- Holds one end of a gantry's drive belt under the carriage's roof plate, 19.5 mm thick. Datum: the middle of the clamped belt end, x along the belt.
- Belt: 100 mm wide, 14 mm tooth pitch, eight teeth clamped. Its smooth back faces this part; a toothed grip, 150 mm wide, lies below with M8 threads at x = -40, 0 and 40, y = ±62.
- The roof lies flat on top. Its four 11 mm holes are at x = ±25, y = ±32; M10 bolts come from above and reach 13.5 mm below the roof.
- An M12 screw along x, at y = 0 and 12.5 mm below the roof, pulls this part toward the clamp on the belt's other end. The screw's head bears on this part.
- Load: 5 kN belt tension, plus up to 3.6 kN when the carriage accelerates.
- Twelve a year.

Three sets of screws cross in this block, so the main task is to keep them apart. It is sawn from 150 x 25 mm flat bar in S235 and drilled.

The length is 112 mm, eight teeth of 14 mm, so the whole grip is backed. Six M8 screws pass beside the belt's edges into the grip. Their heads sit in counterbores 9 mm deep, because the roof must lie flat on this face.

The four M10 threads go right through the 25 mm, more than the bolts need. The tension screw has a plain 13.5 mm hole through the full length at half the thickness, which leaves 5.75 mm of steel above and below it. At y = 0 it runs between the two rows of threads with 20 mm to spare on each side.

Under the M12 head, 18 mm across, 5 kN gives about 45 MPa on the end face. Plain steel takes that without a washer.

CAD program (OpenSCAD, mm):

```openscad
// Belt anchor.

$fn = 96;

CLEAR_8 = 9;
CLEAR_12 = 13.5;
SUNK_8 = [15, 9];  // counterbore: across, deep
BELT_PITCH = 14;
BELT_W = 100;
GRIP_TEETH = 8;
GRIP_W = 150;
BELT_BLOCK_T = 25;
GRIP_L = GRIP_TEETH * BELT_PITCH;
eps = 0.01;

GRIP_SCREWS = [for (x = [-40, 0, 40], side = [-1, 1]) [x, side * (BELT_W / 2 + 12)]];
BELT_BLOCK_TAPS = [for (x = [-25, 25], y = [-32, 32]) [x, y]];

// Holes through a plate that stands t high on places.
module pierce(places, d, t) {
    for (p = places)
        translate([p[0], p[1], -eps])
            cylinder(d = d, h = t + 2 * eps);
}

module counterbore(places, d, sunk, t) {
    pierce(places, d, t);
    for (p = places)
        translate([p[0], p[1], t - sunk[1]])
            cylinder(d = sunk[0], h = sunk[1] + eps);
}

module tension_screw() {
    translate([0, 0, BELT_BLOCK_T / 2])
        rotate([0, 90, 0])
            cylinder(d = CLEAR_12, h = GRIP_L + 2 * eps, center = true);
}

difference() {
    translate([-GRIP_L / 2, -GRIP_W / 2, 0])
        cube([GRIP_L, GRIP_W, BELT_BLOCK_T]);
    counterbore(GRIP_SCREWS, CLEAR_8, SUNK_8, BELT_BLOCK_T);
    pierce(BELT_BLOCK_TAPS, 10, BELT_BLOCK_T);
    tension_screw();
}
```
